A robot joint's housing holds gear and motor, and carries the next link on a side port. Z runs along the joint from the driven link's face; angles start at the port.

- Gear: Ø82 outside. Its fixed Ø70 ring seats at Z 34, held by sixteen M3 from the motor side on a 62 circle, from 11.25°, and a 4 mm dowel at 90°.
- Output seal: 1.78 X-ring on a turning Ø83 collar, below Z 5.
- Motor: Ø53 pilot; Ø69 body seated at Z 41; four M4 × 50 on a 75 circle at ±65° and ±115°, heads at Z 80.5. Ears there reach radius 41.1.
- Cover: at Z 110, its Ø86.6 flange, lugs and gasket sunk to Z 107; four M3 on an 82 circle from 45°.
- Port: axis at Z 60, face 54 out; Ø82 pilot, 2 long; twelve M3 on a 76 circle, the first 15° off Z; 3 mm dowel on it, toward 90°.
- Leads run from port to cover.
- 107 N·m peak, IP54, 4,500 yearly.

The brief asks for two crossing hollows with accurate seats. I cast the housing in A356 by gravity on a sand core, treat it to T6 and mill it from three sides. The port's Ø66 opening widens to Ø81 inside, which no drawn steel core could leave.

A shelf 7 mm thick fills the space between the gear's seat and the motor's. Outside the gear's Ø70 register it is 13 mm thick, which gives the M4 screws their thread: 8.7 mm below a Ø6.2 well, of which they fill 7.2 mm. The mouth has a groove 1.55 mm deep from the collar, so the X-ring is squeezed by 13%.

The barrel is Ø90 with a 3.5 mm cast wall. As cast, the motor room has a radius of 41.5 mm and would leave the ears 0.4 mm, which a shifted core could use up. Four milled flutes at radius 42 make that 0.9 mm, with 3 mm of wall behind them. The port's ring is 13 mm thick, for pilot and blind threads.

CAD program (FreeCAD, mm):

```python
"""Large housing."""

import math
import FreeCAD as App
import Part
from FreeCAD import Vector

EDGE, LEAD_IN = 0.3, 0.5                                 # chamfers
SEAM = 0.5                                               # gap between links that turn
WALL, PORT_WALL, BLEND, PORT_STEP = 3.5, 4.5, 6, 0.2
FACE_RING, PILOT_DEPTH = 13, 2                           # a link's bolting face
DOWEL_D = 3
DOWEL_SUNK = 5
DOWEL_FIT = 0.03
DOWEL_ANGLE = 90
GEAR_DOWEL = 4
MARK_D, MARK_DEPTH, MARK_LENGTH, MATE_LENGTH = 1.5, 0.6, 3, 2  # zero notch, and its mate across the seam
SEAL_GROOVE, SEAL_WIDTH, SEAL_Z, SEAL_GAP = 1.55, 2, 1.5, 0.25  # the output seal's groove in the housing's mouth, from the collar, and the gap beside it
SHELF, REGISTER, CHAMBER_WALL, HEAD_WELL, HEAD_SINK = 7, 5, 3.25, 6.2, 3.3
SILL = 9                                                 # breadth of the sill in the large port, which ends behind the pilot's floor
STOCK, CAST_FILLET = 1, 2                                # left on castings for machining; inside corners
SPACER = 4
FRAME_WALL = 2
CARRIER_PLATE = 5
CARRIER_WEB = 1.5
SPRING = 1
TIE_ANGLES = (65, 115, 245, 295)
TIE_SCREW = 4
EAR_R = 3.6
MOTOR_PLAY = 0.9                                         # a side, from the brake carrier to the milled faces of the motor room
FLUTE_CUTTER, FLUTE_SWEEP, FLUTE_RUNOUT = 12, 6, 2       # the flutes that the carrier's ears go down: cutter, its arc, and length past the ears
CAP_SCREW_INSET = 4
CAP_SCREW_ANGLE = 45
CAP_RIM = 1.5
CAP_RECESS = 3
BOSS_R = 4.3
BOSS_LENGTH = 14
CLEAR = {2: 2.2, 2.5: 2.9, 3: 3.4, 4: 4.5}               # clearance holes
PITCH = {2: 0.4, 2.5: 0.45, 3: 0.5, 4: 0.7, 6: 1}
M3_THREAD = 7

# z runs from the output seam to the cap, and the side port points along +x
r = 45                  # housing
out = 60                # seam to the port's axis
port = 54               # axis to the port's face
length = 110
opening = 33            # radius of the cable way in a bolting face
gear_r = 41
bolts = 12
bolt_r = 38             # ring of screws on the output
shelf = 34              # its top, on the housing's shelf
spline_r = 35
spline_screws = 16
spline_bolt_r = 31
nose_r = 26.5           # the motor frame's pilot
floor = 47              # floor of the motor frame
stator_r = 32.5
stack = 19
rotor_hub = 1           # stands out toward the rear bearing
bearing_width = 7

chamber = r - CHAMBER_WALL
seal_seat = chamber - SEAL_GAP + SEAL_GROOVE
shelf_top = shelf + SHELF
rear_bearing = floor + SPACER + stack + rotor_hub
brake_z = rear_bearing + bearing_width + SPRING + CARRIER_WEB
frame_top = brake_z - CARRIER_PLATE
frame_seat = stator_r + FRAME_WALL + 0.5
tie_r = stator_r + 5
flute_r = tie_r + EAR_R + MOTOR_PLAY
flute_floor = frame_top - FLUTE_RUNOUT
cap_screw_r = r - CAP_SCREW_INSET


def level(z):
    """A plane across the barrel."""
    return App.Placement(Vector(0, 0, z), App.Rotation())


def port_level(x):
    """A plane across the side port, facing outward."""
    return App.Placement(Vector(x, 0, out), App.Rotation(Vector(0, 1, 0), 90))


def outline(points):
    """A profile's corners; a third number breaks that corner by so much."""
    corners = []
    for before, (x, z, *size), after in zip(points[-1:] + points[:-1], points, points[1:] + points[:1]):
        for other in (before, after) if size else ():
            share = size[0] / math.dist((x, z), other[:2])
            corners.append((x + (other[0] - x) * share, z + (other[1] - z) * share))
        if not size:
            corners.append((x, z))
    return corners


def turned(points, *rounded):
    """A round piece from half its section, as radius and height; rounded: the square corners that have a casting's fillet."""
    corners = [Vector(x, 0, z) for x, z in outline(points)]
    edges, pen = [], corners[0]
    for k in range(1, len(corners)):
        corner = corners[k]
        if k in rounded:
            before = (corners[k - 1] - corner).normalize() * CAST_FILLET
            after = (corners[(k + 1) % len(corners)] - corner).normalize() * CAST_FILLET
            middle = corner + (before + after) * (1 - math.sqrt(0.5))
            edges.append(Part.LineSegment(pen, corner + before).toShape())
            edges.append(Part.Arc(corner + before, middle, corner + after).toShape())
            pen = corner + after
        else:
            edges.append(Part.LineSegment(pen, corner).toShape())
            pen = corner
    edges.append(Part.LineSegment(pen, corners[0]).toShape())
    return Part.Face(Part.Wire(edges)).revolve(Vector(0, 0, 0), Vector(0, 0, 1), 360)


def polar(radius, angle):
    return radius * math.cos(math.radians(angle)), radius * math.sin(math.radians(angle))


def circle(radius, count, start=0):
    return [polar(radius, start + k * 360 / count) for k in range(count)]


def bore(body, plane, spots, d, depth):
    """Holes that go down from a plane."""
    holes = [Part.makeCylinder(d / 2, depth, Vector(x, y, -depth)).transformed(plane.toMatrix()) for x, y in spots]
    return body.cut(holes)


def tap(body, plane, spots, d, depth):
    """Blind threads, drilled two pitches deeper."""
    body = bore(body, plane, spots, d, depth)
    return bore(body, plane, spots, d - PITCH[d], depth + 2 * PITCH[d])


output_bolts = circle(bolt_r, bolts, 180 / bolts)
spline_bolts = circle(spline_bolt_r, spline_screws, 180 / spline_screws)
dowel_spot = [polar(bolt_r, DOWEL_ANGLE)]
gear_dowel_spot = [polar(spline_bolt_r, DOWEL_ANGLE)]
tie_spots = [polar(tie_r, angle) for angle in TIE_ANGLES]
cap_spots = circle(cap_screw_r, 4, CAP_SCREW_ANGLE)


def mark_spot(radius, angle):
    return [polar(radius + MARK_D / 2 - MARK_DEPTH, angle)]


def dowel_hole(body, plane, spots, d, depth):
    """Reamed, and drilled one deeper."""
    body = bore(body, plane, spots, d, depth)
    return bore(body, plane, spots, round(d) - 0.2, depth + 1)


def bolting_face(body):
    """The face that takes an output flange or a tube spigot: pilot with lead-in, ring of M3, dowel hole."""
    pilot = turned([(0, -PILOT_DEPTH), (gear_r, -PILOT_DEPTH), (gear_r, -EDGE), (gear_r + EDGE, 0), (0, 0)])
    body = body.cut(pilot.transformed(port_level(port).toMatrix()))
    pilot_floor = port_level(port - PILOT_DEPTH)
    body = tap(body, pilot_floor, output_bolts, 3, M3_THREAD)
    return dowel_hole(body, pilot_floor, dowel_spot, DOWEL_D - DOWEL_FIT, DOWEL_SUNK)


def housing_skin():
    """Barrel and side port with their blend"""
    barrel = Part.makeCylinder(r, 2 * out + 2 * BLEND, Vector(0, 0, SEAM))
    barrel = barrel.rotated(Vector(0, 0, 0), Vector(0, 0, 1), 180)
    branch = Part.makeCylinder(r - PORT_STEP, port + BLEND).transformed(port_level(0).toMatrix())
    skin = barrel.fuse(branch)
    skin = skin.makeFillet(BLEND, [e for e in skin.Edges if isinstance(e.Curve, Part.BSplineCurve)])
    side = r + BLEND
    return skin.common(Part.makeBox(side + port, 2 * side, length, Vector(-side, -side, 0)))


def housing_room(past=1):
    """The hollow as the sand core leaves it: gear chamber, shelf, motor room with the cap's bosses, and the port"""
    shelf_low, shelf_high = shelf - REGISTER - STOCK, shelf_top + STOCK
    room = Part.makeCylinder(r - PORT_WALL, port - FACE_RING).transformed(port_level(0).toMatrix())
    room = room.cut(Part.makeCylinder(2 * r, shelf_high - shelf_low, Vector(0, 0, shelf_low)))
    room = room.fuse(turned([(0, -past), (chamber - STOCK, -past), (chamber - STOCK, shelf_low), (spline_r - STOCK, shelf_low), (spline_r - STOCK, shelf - STOCK),
                             (nose_r - STOCK, shelf - STOCK), (nose_r - STOCK, shelf_high), (r - WALL, shelf_high), (r - WALL, length + past), (0, length + past)], 2, 7))
    # a sill across the cable way keeps the wall round the gear chamber's corner whole
    way = Part.makeCylinder(opening, FACE_RING + past).transformed(port_level(port - FACE_RING).toMatrix())
    way = way.cut(Part.makeBox(SILL, 2 * opening, shelf, Vector(port - FACE_RING, -opening, 0)))
    corner = Vector(port - FACE_RING, 0, shelf)
    way = way.makeFillet(CAST_FILLET, [e for e in way.Edges if e.CenterOfMass.distanceToPoint(corner) < 0.01])
    room = room.fuse(way).removeSplitter()
    return room.cut([Part.makeCylinder(BOSS_R, BOSS_LENGTH + past, Vector(x, y, length - BOSS_LENGTH)) for x, y in cap_spots])


def ear_flutes():
    """A flute in the motor room's wall for each ear of the brake carrier and its tie screw's head, concentric with the motor's seat"""
    flutes = []
    cutter_r = FLUTE_CUTTER / 2
    middle, inner = flute_r - cutter_r, flute_r - FLUTE_CUTTER
    for angle in TIE_ANGLES:
        start, end = angle - FLUTE_SWEEP / 2, angle + FLUTE_SWEEP / 2

        def at(radius, a):
            return Vector(*polar(radius, a), flute_floor)

        start_tip = at(middle, start) + Vector(*polar(cutter_r, start - 90), 0)
        end_tip = at(middle, end) + Vector(*polar(cutter_r, end + 90), 0)
        arcs = [Part.Arc(at(flute_r, start), at(flute_r, angle), at(flute_r, end)),
                Part.Arc(at(flute_r, end), end_tip, at(inner, end)),
                Part.Arc(at(inner, end), at(inner, angle), at(inner, start)),
                Part.Arc(at(inner, start), start_tip, at(flute_r, start))]
        face = Part.Face(Part.Wire([arc.toShape() for arc in arcs]))
        flutes.append(face.extrude(Vector(0, 0, length - flute_floor)))
    return flutes


part = housing_skin().cut(housing_room())
# Mouth with the seal's groove, gear register and motor seat, each with its lead-in
register, rough, seal = shelf - REGISTER, shelf_top + STOCK, SEAL_Z + SEAL_WIDTH
part = part.cut(turned([(0, SEAM), (chamber + EDGE, SEAM), (chamber, SEAM + EDGE), (chamber, SEAL_Z), (seal_seat, SEAL_Z),
                        (seal_seat, seal), (chamber, seal), (chamber, register),
                        (spline_r, register, EDGE), (spline_r, shelf), (nose_r, shelf), (nose_r, shelf_top, LEAD_IN), (frame_seat, shelf_top),
                        (frame_seat, rough), (0, rough)]))
part = bore(part, level(shelf_top), spline_bolts, CLEAR[3], SHELF)
part = bore(part, level(shelf_top), spline_bolts, HEAD_WELL, HEAD_SINK)
part = bore(part, level(shelf_top), gear_dowel_spot, GEAR_DOWEL + DOWEL_FIT, SHELF)
part = bore(part, level(shelf_top), tie_spots, TIE_SCREW, SHELF + REGISTER)
part = bore(part, level(shelf_top + STOCK + CAST_FILLET), tie_spots, HEAD_WELL, STOCK + CAST_FILLET + HEAD_SINK)
# Wherever motor and boards pass close, the room is milled, so that a shifted core cannot narrow their way
part = part.cut(ear_flutes())
part = bore(part, level(length), [(0, 0)], 2 * (r - CAP_RIM), CAP_RECESS)
part = tap(part, level(length - CAP_RECESS), cap_spots, 3, M3_THREAD + 0.5)
part = bolting_face(part)
part = bore(part, level(SEAM + MARK_LENGTH), mark_spot(r, 180), MARK_D, MARK_LENGTH)
part = bore(part, port_level(port), mark_spot(r - PORT_STEP, 0), MARK_D, MATE_LENGTH)

result = part.removeSplitter()
Part.show(result)
```
